- Fixed inside a spinning cooking drum, it lifts and turns stir-fried food, from a small portion to 5 kg.
- Datum: the drum's floor and its axis.
- Drum: inside radius 180, open at the top, 350 deep. The wall is straight from 100 above the floor; below that it curves into the floor with a 100 mm radius. It is 2 mm steel, enamelled in a furnace after everything is joined.
- The drum cooks tilted or level, so food lies in the curve and on the wall next to it. A small portion stays in the curve.
- It turns both ways at up to 40 rpm, with 30 N·m at most if food jams.
- 250 °C, oil, acid sauces; rinsed in place, so nothing may trap food.
- One per drum, 300 drums a year.

A solid blade would push food round as a lump. I use a flat bow on the wall, 80 mm high and 145 long, with a 44 × 113 mm window. Food is lifted by the bars and falls through. As the plate is flat and radial, it works the same in both directions.

The bow starts 113 mm above the floor, on the straight wall, and would miss a small portion. So a tail 20 mm high runs on from it for 65° round the curve, and ends about 9 mm above the floor's level.

Material is 6 mm S235, laser-cut, welded to the drum and enamelled with it. If food jams on the inner bar, 108 mm from the axis, 30 N·m gives 278 N. The legs stand on a foot along the wall, 52 mm from the bar's middle, so two of 16 × 6 mm with rounded edges see 14,500 / 177 = 82 MPa, against a cold yield of 235 and about 165 at 250 °C. The legs hold, but without the foot the drum's 2 mm wall under the upper one would not. There the lever is 72 mm, and each leg would bring the wall 10,000 N·mm, half to either side. The lower leg would spread this along the tail, but the upper one would have only its own 16 mm, and that makes 5,000 / 10.7 = 469 MPa; even spread over twice that length it is 234, so the wall would yield and its enamel crack. So the foot is 20 mm high and runs from leg to leg, in line with the tail. Over 145 mm the wall then sees about 10,000 / 96.7 = 103 MPa. Alone that would be too much: the drum is DC01, softer than the plate, with 140 to count on cold and about 100 at 250 °C. But foot and tail make one strip 271 mm long, and over that it is 10,000 / 181 = 55 MPa, so the wall holds even if the upper end takes half as much again. The window's inner corners have 6 mm radii, so enamel covers them and a jet can rinse them. The corner where the tail meets the bow would hold food if it were sharp, so it has a 6 mm radius too. Enamel draws back from sharp edges in the furnace and later chips into the food, so all free edges are rounded to 2 mm before welding. Only the edges on the wall stay square, for the weld.

CAD program (CadQuery, mm):

```python
"""Stirrer. A bow on a foot that stands on the drum's wall at x = 0, with a low tail round the corner.

The drum's axis lies at x = -180, and y runs up along it from 113 above the drum's floor.
DRUM_FLOOR, CORNER_Z and STIRRER_Z are heights from a level 53 above that floor.
"""

from math import cos, radians, sin
import cadquery as cq

DRUM_FLOOR = -53
DRUM_CORNER = 100
CORNER_Z = DRUM_FLOOR + DRUM_CORNER
STIRRER = (80, 145)
STIRRER_T = 6
STIRRER_BAR = 16
STIRRER_Z = 60
STIRRER_TAIL, STIRRER_TAIL_ANGLE = 20, 65  # runs on round the corner, for small portions; the foot is as high
STIRRER_EDGE = 2  # enamel draws back from sharp edges

height, length = STIRRER
inner, centre = height - STIRRER_BAR, (-DRUM_CORNER, CORNER_Z - STIRRER_Z)


def on_corner(radius, angle):
    """The point at a radius about the drum's corner, an angle down from the wall."""
    return centre[0] + radius * cos(radians(angle)), centre[1] - radius * sin(radians(angle))


def upright_at(x, y):
    """Selects the upright edge at (x, y)."""
    return cq.selectors.NearestToPointSelector((x, y, 0))


stirrer = (
    cq.Workplane("XY", origin=(0, 0, -STIRRER_T / 2))
    .moveTo(0, length)
    .lineTo(-height, length)
    .lineTo(-height, 0)
    .lineTo(-STIRRER_TAIL, 0)
    .lineTo(-STIRRER_TAIL, centre[1])
    .threePointArc(
        on_corner(DRUM_CORNER - STIRRER_TAIL, STIRRER_TAIL_ANGLE / 2),
        on_corner(DRUM_CORNER - STIRRER_TAIL, STIRRER_TAIL_ANGLE),
    )
    .lineTo(*on_corner(DRUM_CORNER, STIRRER_TAIL_ANGLE))
    .threePointArc(on_corner(DRUM_CORNER, STIRRER_TAIL_ANGLE / 2), (0, centre[1]))
    .close()
    .extrude(STIRRER_T)
    .edges(upright_at(-height, 0)).fillet(20)
    .edges(upright_at(-height, length)).fillet(6)
    .edges(upright_at(-STIRRER_TAIL, 0)).fillet(6)
)

# The window, between foot, legs and inner bar
window = (
    cq.Workplane("XY", origin=(-(inner + STIRRER_TAIL) / 2, length / 2, 0))
    .box(inner - STIRRER_TAIL, length - 2 * STIRRER_BAR, STIRRER_T)
    .edges("|Z").fillet(6)
)
stirrer = stirrer.cut(window)

# Edges on the wall have their middles nearer to x = 0 than the foot's height, and stay square for the weld
free = stirrer.edges("<Z or >Z").filter(lambda edge: edge.positionAt(0.5).x < 1 - STIRRER_TAIL)
tail_corner = stirrer.edges("|Z").sort(lambda edge: edge.Center().y)[1]  # the lowest one is on the wall
result = stirrer.newObject([*free.vals(), tail_corner.val()]).fillet(STIRRER_EDGE)
```
